This is the fixed half of a sliding control connector in a draw-out circuit breaker. It carries 48 spring strips and their screw terminals. Datum: x from the middle, y rearward from the front face of the supporting steel sheet, z up from the moving half's contact tracks.

- Two M5 screws enter the sheet at x ±127, z 50. The sheet ends at z 19; below that the space behind it is free.
- Strips 1.8 wide and 0.5 thick, at 4.875 pitch, run rearward with their upper face at z 15.5 and touch the tracks at y 28.
- Terminals: 24 columns at 9.75 pitch. The backs of their pads lie at y −17, z 40 and at y −8.5, z 50.5.
- M3 screws enter square nuts, 5.5 x 1.8, that must not turn.
- A hood covers the terminals and shares the two M5 screws. Inside, its roof slopes from y −9.8, z 61.3 down to y −33, z 40.
- The moving half slides along y and reaches z 1.
- 230 V between neighbours; flame-retardant.
- 2,000 a year.

Forty-eight insulated ways in one piece call for injection moulding. Glass-filled PA6 V0 stays stiff in thin walls and holds the terminal nuts.

The underside lies at z 2, 1 mm above the moving half. Each strip runs in its own channel, 2.4 wide, open below and roofed by 2.5 mm, so it can bow down to the track but not sideways to its neighbour. At the front each column has a chamber through which its two strips pass up to the terminals. The walls between chambers are 1.6 thick at the top, 1.1 at the bottom with draft, and continue upward as fins between the screws.

Two bridges cross all the columns, one for each terminal row. Their pockets, 5.7 x 2, are open at the top: a square nut drops in and can't turn. The screw slots open upward too.

The fins thin upward, except under the bridges, where only a core from below can shape the gap between them. If they thinned there too, the gap under the upper bridge would grow from 8.15 at z 31 to 8.42 at z 46.2, and hold the core by 0.13 mm a side. Under both bridges they thicken upward instead, by 0.5° a side, from 1.6 at z 31 to 1.9 below the upper bridge, where the gap is 7.9. The two outermost fins do so only on their inner faces, because the upper half of the mould shapes their outer ones.

Ears 3 mm thick take the M5 screws. The solid-looking ends are cored from below and pocketed in front to keep their walls even.

The model, in CadQuery:

```python
"""Secondary base. The fixed secondary block. Each column's chamber is open below, and two bridges in it hold the terminals' nuts.
The brief's zero lies at y = 69 and z = 368 here."""

from math import radians, tan
import cadquery as cq

SIDES = (-1, 1)  # left, right
DRAFT = 0.5
TOP_Y = (69, 296)
CASE_Y = 135
COLUMNS, COLUMN_PITCH = 24, 9.75
COLUMN_X = [(k - (COLUMNS - 1) / 2) * COLUMN_PITCH for k in range(COLUMNS)]
WAY_X = [x + s * COLUMN_PITCH / 4 for x in COLUMN_X for s in SIDES]
BLOCK_SCREWS, SECONDARY_Z = [(-127, 418), (127, 418)], (370, 399)
TIERS = [(52, 408), (60.5, 418.5)]
CHANNEL_TOP = 383.5
WAY_W = 1.8

(low, top), back, wall = SECONDARY_Z, TOP_Y[0], TOP_Y[0] - 3


def along_x(points, half):
    """Extrudes a polygon in (y, z) to both sides of the middle."""
    return cq.Workplane("YZ").polyline(points).close().extrude(half, both=True)


body = (
    cq.Workplane("XY", origin=(0, (46 + CASE_Y) / 2, low))
    .rect(240, CASE_Y - 46)
    .extrude(CHANNEL_TOP + 2.5 - low, taper=DRAFT)
)
body = body.union(
    along_x([(46, low), (back, low), (back, 431), (wall, 431), (wall - 0.3, top), (49, top), (46.2, 389)], 118.3)
)

fins = (
    cq.Workplane("XY", origin=(0, (49 + wall + 1) / 2, top))
    .rarray(COLUMN_PITCH, 1, COLUMNS + 1, 1)
    .rect(1.6, wall + 1 - 49)
    .extrude(428.5 - top, taper=DRAFT)
    .cut(along_x([(48, 417.5), (61, 429.5), (48, 429.5)], 120))
)
body = body.union(fins)

# the chambers widen downwards
chamber_w, chamber_d = COLUMN_PITCH - 1.6, 16.8
spread = 2 * (top - low) * tan(radians(DRAFT))
chamber = (
    cq.Workplane("XY", origin=(0, 57.3, low))
    .rect(chamber_w + spread, chamber_d + spread)
    .extrude(top - low, taper=DRAFT)
    .cut(along_x([(48, 387), (50.9, top), (48, top)], 5))
    .val()
)
chambers = (
    cq.Workplane("XY")
    .rarray(COLUMN_PITCH, 1, COLUMNS, 1)
    .eachpoint(lambda loc: chamber.moved(loc), combine=False)
)
body = body.cut(chambers)

# a channel for each wiper
channels = (
    cq.Workplane("XY", origin=(0, 0, low))
    .pushPoints([(x, 98) for x in WAY_X])
    .rect(WAY_W + 0.6, 69)
    .extrude(CHANNEL_TOP - low, taper=DRAFT)
)
body = body.cut(channels)

for y, z in TIERS:
    # under the bridge the fins thicken upward, so that the core from below comes free
    cores = (
        cq.Workplane("XY", origin=(0, y + 2.2, top))
        .rarray(COLUMN_PITCH, 1, COLUMNS, 1)
        .rect(chamber_w, 5)
        .extrude(z - 4.3 - top, taper=DRAFT)
    )
    bridge = along_x([(y, top), (y + 4.4, top), (y + 4.4, z + 3), (y, z + 3)], 117).cut(cores)
    nuts = (
        cq.Workplane("XY", origin=(0, 0, z - 2.8))
        .pushPoints([(x, y + 2.2) for x in COLUMN_X])
        .rect(5.7, 2)
        .extrude(5.8)
    )
    slots = (
        cq.Workplane("XZ", origin=(0, y + 4.4, 0))
        .pushPoints([(x, z + 2) for x in COLUMN_X])
        .rect(3.2, 7.2)
        .extrude(4.4)
        .edges("|Y")
        .fillet(1.5)
    )
    body = body.union(bridge).cut(nuts).cut(slots)

# the ears, and the ends with their cross-braced pockets
core_profile = cq.Sketch().rect(13.1, wall + 0.6 - 55).vertices().fillet(1.2)
pockets = [
    cq.Sketch().polygon([(t * z, t * x) for z, x in corners + corners[:1]]).vertices().fillet(0.4)
    for t in SIDES
    for corners in (
        [(12.5, -4.8), (12.5, 4.8), (1.6, 0)],
        [(-12.5, 6.2), (0, 0.8), (12.5, 6.2)],
    )
]  # in (z, x)
for s in SIDES:
    mid_z = (low + top) / 2
    ear = (
        cq.Workplane("XZ", origin=(0, back, 0))
        .polyline(
            [
                (s * x, z)
                for x, z in (
                    (118, top - 1),
                    (134, top - 1),
                    (134, 408),
                    (137, 411),
                    (137, 427),
                    (120, 431),
                    (118, 431),
                )
            ]
        )
        .close()
        .extrude(back - wall)
    )
    end = (
        cq.Workplane("XZ", origin=(s * 126, back, mid_z))
        .rect(16, top - low)
        .extrude(back - 46, taper=DRAFT)
    )
    foot = (
        cq.Workplane("XY", origin=(s * (118 + 133.7) / 2, (46 + back + 0.2) / 2, low))
        .rect(15.7, back + 0.2 - 46)
        .extrude(CHANNEL_TOP + 3.4 - low, taper=DRAFT)
    )
    core = (
        cq.Workplane("XY", origin=(s * (118.6 + 131.7) / 2, (55 + wall + 0.6) / 2, low))
        .placeSketch(core_profile)
        .extrude(top - 2.3 - low, taper=DRAFT)
        .faces(">Z")
        .edges()
        .fillet(0.6)
    )
    body = body.union(ear).union(end).union(foot).cut(core)
    for pocket in pockets:
        body = body.cut(
            cq.Workplane("ZX", origin=(s * 126, 46, mid_z)).placeSketch(pocket).extrude(7, taper=DRAFT)
        )

screws = (
    cq.Workplane("XZ", origin=(0, back, 0))
    .pushPoints(BLOCK_SCREWS)
    .circle(5.5 / 2)
    .extrude(back - wall)
)
result = body.cut(screws)
```
